Two 6 mm steel plates, their inner faces 68 mm apart, form the frame of a breaker mechanism. Between them a pin must carry an elastic ring, 15 mm in the bore and 24 mm long, whose middle lies 29 mm from the rear plate's inner face; a latch strikes that ring with up to 2.5 kN, square to the pin, at every opening. Both plates have a 12 mm hole for the pin, and a sheet-metal wall lies flat against the rear plate's outer face. Make 2,000 a year, for 10,000 blows each, inside a weatherproof box.

The pin is a beam between two plates. With supports in the middle of the plates, 2.5 kN spread over the ring bends it with about 38 N·m. At 16 mm diameter that is 95 MPa; a plain 12 mm pin would see over 220 MPa at every blow. The 16 mm also stretches the 15 mm ring by 1 mm, so the ring grips and needs no collar.

Each end steps down to a spigot of 11.95 mm for the plate's hole. The shoulders are 68 mm apart, so the pin is shut in when the frame is closed and needs no thread or clip. The spigots are 5.5 mm long and end 0.5 mm inside the plates' outer faces, clear of the wall behind.

It is turned from bright 11SMnPb30 bar, which cuts quickly and is strong enough here, and zinc-plated.

CAD program (CadQuery, mm):

```python
"""Buffer pin. Carries the latch's buffer, and is shut in between the plates."""

import cadquery as cq

RUN = 0.05
PLATE_T = 6
SPAN = 68
PILLAR_D = 16
PILLAR_SPIGOT = 12
PILLAR_SPIGOT_L = PLATE_T - 0.5
LEAD = 0.5

spigot = PILLAR_SPIGOT - RUN

spigots = (
    cq.Workplane("XY", origin=(0, 0, -PILLAR_SPIGOT_L))
    .circle(spigot / 2)
    .extrude(SPAN + 2 * PILLAR_SPIGOT_L)
    .faces("<Z or >Z")
    .edges()
    .chamfer(LEAD)
)

bar = cq.Workplane("XY").circle(PILLAR_D / 2).extrude(SPAN).union(spigots)

result = bar
```
